- Job: carries the middle phase, 65 A, through an S-shaped link that is later filled with solid resin. One per link, 20,000 links a year.
- Axes: x right from the middle of the link's 9 mm thick upright web, y back from its front face, z up from the underside of its lower arm.
- Lower terminal: flat end 8 × 2 mm at x -32, y 42.1, tip at z -11.8.
- Upper terminal: flat end 4.4 × 2 mm at x 33.75, y 39.7, tip at z 113.
- The arms hold the conductor at z 3.6 and z 97.4 (mid-thickness).
- In both arms the other phases leave y 16.5 to 26.5 free, but in the lower arm L1 slants back through it at 45° beyond x -26, and in the upper arm L3 does so at 60° to the x axis beyond x 38. The one behind that space ends at its own terminal, nearer the web: L3 below at x -14.5, L1 above at x 16.25.
- In the web, phase L1 crosses that space at x -3.3 to -1.3, between z 9 and 31. Phase L3 crosses it at x -0.1 to 1.9, between z 60 and 82.
- Resin to any other phase: 1 mm or more.
- Loss at 100 °C: 2.2 W at most. Mass: 27 g at most.

One phase crosses on the left and the other on the right, so this conductor has to change sides between z 31 and 60. It climbs at x -0.1 to 1.9, steps left around z 35 at 35° to the vertical, and goes on at x -3.3 to -1.3. Each crossing phase then passes 1.2 mm away.

It keeps to y 21.5 throughout the web. A 6 mm width leaves 2 mm for resin on each side of its 10 mm space.

Stamped 2 mm copper ETP suits both terminals without a joint. The 12 mm² section gives about 0.31 mΩ, or 1.7 W at 100 °C, and the bar weighs about 23 g. There are six bends: one at each blade, one at each end of the web and two at the step. The slanted runs to the blades are cut in the blank. The run narrows to 4.4 mm before the upper blade and widens to 8 mm below the lower arm.

The model, in FreeCAD:

```python
"""Bar L2."""

import math
import FreeCAD as App
import Part
from FreeCAD import Vector

DEVICE, WEB = 55, 9
CENTRE = (WEB + DEVICE) / 2
HEIGHT = 101
ARM = 5.7
STEP = 1.5
WALL = 1.2
SKIN = WALL - WEB / 2
T, BAR_W, BEND_R, CORNER_R = 2, 6, 1.6, 1
MID_R = BEND_R + T / 2
MID_LANE = 21.5
Z_LOW, Z_UP = (STEP + ARM) / 2, HEIGHT - (STEP + ARM) / 2  # level of the bar in each arm
LEFT, RIGHT = SKIN + T / 2, SKIN + WALL + 3 * T / 2  # its two levels in the web, a wall apart
JOG, JOG_ANGLE = 35, 35  # height at which L2 steps to the left level
KNEES = (35.5, 45), (33, 60)  # depth and angle at which a bar reaches its blade, in the lower arm and the upper
RUN_FROM = 6  # the flat run in an arm starts this far from the middle of the web
LOWER_W, LOWER_Y, LOWER_TIP, SHOULDER = 8, 42.1, -11.8, -0.5
UPPER_W, UPPER_Y, UPPER_TIP, UPPER_SHIFT = 4.4, 39.7, 113, 1.75
TIP_CHAMFER, LEAD_L, NICK_AT, NICK_W = 1, 1.5, 5.5, 1.5
COIN = 0.2  # depth of the nick, and of the lead-in on each face


def about(middle, width):
    return middle - width / 2, middle + width / 2


def rounded(points, radii):
    """A flat face with these corners, each rounded to its own radius (0 leaves it sharp)."""
    corners = []
    for i, (p, radius) in enumerate(zip(points, radii)):
        if not radius:
            corners.append((p, p, p))
            continue
        back = (points[i - 1] - p).normalize()
        ahead = (points[(i + 1) % len(points)] - p).normalize()
        half = back.getAngle(ahead) / 2
        run = radius / math.tan(half)
        middle = p + (back + ahead).normalize() * (radius / math.sin(half) - radius)
        corners.append((p + back * run, middle, p + ahead * run))
    edges = []
    for i, (start, middle, end) in enumerate(corners):
        edges.append(Part.LineSegment(corners[i - 1][2], start).toShape())
        if radii[i]:
            edges.append(Part.Arc(start, middle, end).toShape())
    return Part.Face(Part.Wire(edges))


def band(points, width, radius, normal):
    """A strip of even width along a line with rounded corners, in the plane with this normal."""
    ways = [(b - a).normalize() for a, b in zip(points, points[1:])]
    ways = [ways[0]] + ways + [ways[-1]]
    outline, radii = [], []
    for side in (width / 2, -width / 2):
        edge, bends = [], []
        for i, p in enumerate(points):
            n1, n2 = normal.cross(ways[i]), normal.cross(ways[i + 1])
            edge.append(p + (n1 + n2) * (side / (1 + n1.dot(n2))))
            if i in (0, len(points) - 1):
                bends.append(0)
            else:
                left_turn = normal.dot(ways[i].cross(ways[i + 1])) > 0
                bends.append(radius - side if left_turn else radius + side)
        step = 1 if side > 0 else -1
        outline += edge[::step]
        radii += bends[::step]
    return rounded(outline, radii)


def arm_plan(upper):
    """Plan (x, y) of the bar in an arm: out along one edge to the blade's bend, and back along the other."""
    way, x, y, neck = (1, CENTRE + UPPER_SHIFT, UPPER_Y, UPPER_W) if upper else (-1, -CENTRE, LOWER_Y, BAR_W)
    knee, angle = KNEES[upper][0], math.radians(KNEES[upper][1])
    edges = []
    for side in (1, -1):
        half, throat = side * BAR_W / 2, side * neck / 2
        edges += [(way * RUN_FROM, MID_LANE - half),
                  (x + way * (half + (MID_LANE - half - knee) * math.cos(angle)) / math.sin(angle), MID_LANE - half),
                  (x + way * throat, knee + (throat * math.sin(angle) - half) / math.cos(angle)),
                  (x + way * throat, y - MID_R)][::side]
    return edges


def blade_side(upper):
    """One edge (half width, z) of a blade; its flat back is clamped against a terminal tongue of the contactor (upper) or the breaker."""
    if upper:
        return [(UPPER_W / 2, Z_UP - T), (UPPER_W / 2, UPPER_TIP - TIP_CHAMFER), (UPPER_W / 2 - TIP_CHAMFER, UPPER_TIP)]
    return [(BAR_W / 2, Z_LOW + T), (BAR_W / 2, SHOULDER), (LOWER_W / 2, SHOULDER - (LOWER_W - BAR_W) / 2),
            (LOWER_W / 2, LOWER_TIP + TIP_CHAMFER), (LOWER_W / 2 - TIP_CHAMFER, LOWER_TIP)]


def blade(upper):
    way, y, root, tip = (1, UPPER_Y, Z_UP, UPPER_TIP) if upper else (-1, LOWER_Y, Z_LOW, LOWER_TIP)
    side, front = blade_side(upper), y - T / 2
    x, width = -LOWER_W, Vector(2 * LOWER_W, 0, 0)
    line = [Vector(x, y - MID_R - 1, root), Vector(x, y, root), Vector(x, y, tip)]
    end = band(line, T, MID_R, Vector(1, 0, 0)).extrude(width)

    outline = [Vector(h, y - MID_R, z) for h, z in side] + [Vector(-h, y - MID_R, z) for h, z in reversed(side)]
    radii = [0] + [CORNER_R] * (len(outline) - 2) + [0]
    end = end.common(rounded(outline, radii).extrude(Vector(0, 2 * MID_R, 0)))

    # The pressed nick across the front, and a lead-in on both faces of the tip
    end = end.cut(Part.makeBox(width.x, 2 * COIN, NICK_W,
                               Vector(x, front - COIN, tip - way * NICK_AT - NICK_W / 2)))
    for face in about(y, T):
        lead = Part.makePolygon([Vector(x, face + COIN, tip), Vector(x, face, tip + LEAD_L),
                                 Vector(x, face - COIN, tip), Vector(x, face, tip - LEAD_L),
                                 Vector(x, face + COIN, tip)])
        end = end.cut(Part.Face(lead).extrude(width))
    return end


# The climb through the web
start, end = about(JOG, (RIGHT - LEFT) / math.tan(math.radians(JOG_ANGLE)))
line = [(-RUN_FROM, Z_LOW), (RIGHT, Z_LOW), (RIGHT, start), (LEFT, end), (LEFT, Z_UP), (RUN_FROM, Z_UP)]
strip = band([Vector(x, MID_LANE - BAR_W / 2, z) for x, z in line], T, MID_R, Vector(0, 1, 0))
strip = strip.extrude(Vector(0, BAR_W, 0))

# Arms and blades
parts = []
for upper, (x, z) in enumerate(((-CENTRE, Z_LOW), (CENTRE + UPPER_SHIFT, Z_UP))):
    corners = [Vector(px, py, z - T / 2) for px, py in arm_plan(upper)]
    plan = rounded(corners, [0, CORNER_R, CORNER_R, 0, 0, CORNER_R, CORNER_R, 0])
    parts.append(plan.extrude(Vector(0, 0, T)))
    parts.append(blade(upper).translated(Vector(x, 0, 0)))

result = strip.multiFuse(parts).removeSplitter()
Part.show(result)
```
